Distances are from the pivot axis, which runs across the robot.
- Carries a pool cleaner, locks its filter canister in the body when folded forward, and lifts the canister out when raised by 90 degrees.
- Pivots: 5 mm pins on both sides, turning in the lid's walls. The arms have slots from 97.8 to 109.2 mm off the middle.
- Catch: a springy upright leaf, 3.2 mm thick, 56 mm ahead in the middle. Its window is 11.4 mm wide, with the upper edge 6 mm above the axis. It must click in by itself.
- Body ledges: begin about 29 mm behind the axis, undersides about 8 mm above it, one behind each arm. They must be free when the handle is up.
- Folded, it lies flush with the lid.
- Load: 110 N at the grip, 73 mm ahead, by a wet hand. The robot hangs nose up, so the pull slants 42 degrees forward.
- Sun and chlorinated water.
- Yearly need: 50,000.

The handle is a lever with three jobs, so its shape follows its side view: grip ahead, pivots, and tails behind. The tails reach 40 mm back and lie under the ledges when it is folded. Raising it swings them out, and the canister is free.

With 110 N on the grip and the robot hanging on the tails, the catch has to hold about 150 N. A barb 8.4 mm wide on the back of the grip hooks its window. The barb's underside is a ramp that pushes the leaf aside on closing. Its upper face slopes so that the load draws the leaf on.

Glass-filled PP is stiff enough for an open shell of 2.2 mm walls, which moulds quickly and drains. Thirteen ribs under the grip, slanting ones in the corners and one square across each arm brace it. The grip's front wall is cut away in an arch for the fingers. The pins are pressed into bores of 4.96 mm, formed by two slides.

CAD program (FreeCAD, mm):

```python
"""Handle, drawn folded.

x runs across the robot, the grip is toward -y, and z points up. The origin lies in the middle, 27 behind the pivot axis and 256 below it.
Side-view points are (y, z), plan points (x, y), front-view points (x, z).
"""

import math
import FreeCAD as App
import Part
from FreeCAD import Vector

DRAFT, LEAST_DRAFT = math.tan(math.radians(0.7)), math.tan(math.radians(0.55))
TOP = [(-185, 236, (70, 234), (84, 242), (103, 233)), (-130, 256, (70, 253), (85, 264.5), (111, 254)), (-80, 269, (69, 265), (84, 275.5), (117, 264)),
       (-30, 279.5, (68, 273), (83, 283), (119, 272)), (20, 283, (66, 277), (81, 286.5), (118, 275.5)), (70, 283, (62, 278), (77, 288), (114, 277)),
       (120, 280.5, (57, 278), (70, 287.5), (104, 277)), (170, 277, (53, 276), (62, 284), (88, 275))]
HANDLE = [(0, -113), (69, -113), (93, -129), (106, -110), (109, -84), (109, -4.8), (98, -4.8), (98, -77), (90, -84), (69, -86), (0, -87)]
HANDLE_BED = [(-140, 242), (-46, 261)]
PIVOT = (-27, 256)
PIVOT_R = 14
PIVOT_PIN_D = 5
PIVOT_X = 104
HANDLE_HEEL = [(-21, 300), (-21, 276), (-14, 263.4), (13, 263.4), (13, 256)]  # its tail locks under the shell's ledge
HANDLE_WALL, GRIP_RIBS, GRIP_PITCH = 2.2, 13, 6
HANDLE_BRACES = [(54, -100, 45, 44), (80, -103, -30, 52), (95, -100, 50, 46), (104, -62, 90, 20)]  # (x, y, angle, length)
GRIP_ARCH = [(49, 244), (39, 255.5)]  # the front wall is cut away for the fingers
CATCH_Y = -83.4
BARB_WIDTH = 8.4
BARB_TIP = -82
BARB_FOOT = 253.6
CATCH_LEDGE = 262
CATCH_HOOK = 0.1


def outline(*runs, even=False):
    """A closed outline in space: each run of points is one curve, and straight lines join the runs.

    For lofts, even spaces the points of a curve evenly along its parameter.
    """
    edges = []
    for run, following in zip(runs, runs[1:] + runs[:1]):
        if len(run) > 1:
            curve = Part.BSplineCurve()
            if even:
                curve.interpolate(run, Parameters=[float(k) for k in range(len(run))])
            else:
                curve.interpolate(run)
            edges.append(curve.toShape())
        edges.append(Part.makeLine(run[-1], following[0]))
    return Part.Wire(edges)


def whole(half):
    """A symmetric outline from its +x half."""
    half = [p for p in half if p[0]]
    return half + [(-x, y) for x, y in reversed(half)]


def oblong(x, y, length, width):
    return [(x - length / 2, y - width / 2), (x + length / 2, y - width / 2), (x + length / 2, y + width / 2), (x - length / 2, y + width / 2)]


def grown(points, by):
    """An anticlockwise polygon with each side moved outward."""
    moved = []
    for before, here, after in zip(points[-1:] + points[:-1], points, points[1:] + points[:1]):
        a, b = ((Vector(*q) - Vector(*p)).normalize().cross(Vector(0, 0, 1)) for p, q in ((before, here), (here, after)))
        corner = Vector(*here) + (a + b) * (by / (1 + a.dot(b)))
        moved.append((corner.x, corner.y))
    return moved


def polygon(points):
    """A closed polygon through points in space."""
    return Part.makePolygon(points + points[:1])


def drafted(points, start, end, lean=DRAFT, grow=0):
    """A prism on a polygon, which widens by lean a millimetre from start to end."""
    sections = [polygon([Vector(x, y, z) for x, y in grown(points, by)]) for z, by in ((start, grow), (end, grow + lean * abs(end - start)))]
    return Part.makeLoft(sections, True, True)


def across(*runs, half=200):
    """A side-view outline drawn across the robot."""
    runs = [[Vector(-half, y, z) for y, z in (run if isinstance(run, list) else [run])] for run in runs]
    return Part.Face(outline(*runs)).extrude(Vector(2 * half, 0, 0))


def along(half, front, rear):
    """A symmetric front-view outline drawn along the robot."""
    return Part.Face(polygon([Vector(x, front, z) for x, z in whole(half)])).extrude(Vector(0, rear - front, 0))


def beyond(line, level, lift=0):
    """All that lies between a side-view line, raised by lift, and a level above or below it."""
    runs = [[(y, z + lift) for y, z in run] if isinstance(run, list) else (run[0], run[1] + lift) for run in line]
    return across(*runs, (runs[-1][0], level), (runs[0][0], level))


def polar(radius, angle):
    return (radius * math.cos(math.radians(angle)), radius * math.sin(math.radians(angle)))


def under_top(inset):
    """All that lies under the crowned deck and its two rails."""
    sections = []
    for y, middle, valley, crest, shoulder in TOP:
        at = lambda *points: [Vector(x, y, z - 1.06 * inset) for x, z in points]
        flip = lambda points: [(-x, z) for x, z in reversed(points)]
        rail = [crest, shoulder, (shoulder[0] + 28, shoulder[1] - 21)]
        foot = [(rail[-1][0], 90)]
        sections.append(outline(at(*flip([valley]), (0, middle), valley), at(*rail), at(*foot), at(*flip(foot)), at(*flip(rail)), even=True))
    return Part.makeLoft(sections, True, False, False, 8)


def handle_underside():
    """All that lies above the handle's lower edge, which runs round the pivots."""
    y, z = PIVOT
    hub = [(y + dy, z + dz) for dy, dz in (polar(PIVOT_R, angle) for angle in (185, 220, 255, 290, 325))]
    return beyond([*HANDLE_BED, hub, HANDLE_HEEL[-1], (40, HANDLE_HEEL[-1][1])], 310, 0.3)


def catch_ledge(y):
    return CATCH_LEDGE + CATCH_HOOK * (y - CATCH_Y)


def handle_body(inset):
    plan = whole([(x, HANDLE_HEEL[-1][0] if y > PIVOT[0] else y) for x, y in HANDLE])
    heel = [(y - inset * (z > 270), z - inset) for y, z in HANDLE_HEEL[:-1]]
    body = drafted(plan, 236, 292, -LEAST_DRAFT, grow=-inset)
    body = body.common(under_top(inset))
    return body.cut(across(*heel, (40, heel[-1][1]), (40, 300)))


def grip_arch():
    """The finger notch in the grip's front wall; the ribs behind it are cut back on a slant."""
    z1 = GRIP_ARCH[1][1]
    back = HANDLE[0][1] + HANDLE_WALL + 0.6
    return along(GRIP_ARCH, -125, -95).common(across((-130, 240), (back + 9, 240), (back, z1), (back, 262), (-130, 262)))


def barb():
    """On the back of the grip; its underside is a ramp that pushes the catch aside."""
    wall, tip = HANDLE[-2][1], catch_ledge(BARB_TIP)
    section = [(wall - 1.4, BARB_FOOT), (wall - 0.3, BARB_FOOT), (BARB_TIP, tip - 0.8), (BARB_TIP, tip), (wall - 1.4, catch_ledge(wall - 1.4))]
    return across(*section).common(drafted(oblong(0, wall, BARB_WIDTH, 20), tip + 1, BARB_FOOT - 1))


def rib(length):
    return drafted(oblong(0, 0, 1.2, length), 235, 290, LEAST_DRAFT)


ribs = [rib(40).translated(Vector((k - (GRIP_RIBS - 1) / 2) * GRIP_PITCH, -100, 0)) for k in range(GRIP_RIBS)]
for side in (1, -1):
    for x, y, angle, length in HANDLE_BRACES:
        ribs.append(rib(length).rotated(Vector(0, 0, 0), Vector(0, 0, 1), side * angle).translated(Vector(side * x, y, 0)))

handle = handle_body(0).common(handle_underside())
handle = handle.cut(handle_body(HANDLE_WALL).cut(ribs))
handle = handle.cut(grip_arch())
handle = handle.fuse(barb()).removeSplitter()
handle = handle.cut([Part.makeCylinder((PIVOT_PIN_D - 0.04) / 2, 20, Vector(side * PIVOT_X - 10, *PIVOT), Vector(1, 0, 0)) for side in (1, -1)])

result = handle
Part.show(result)
```
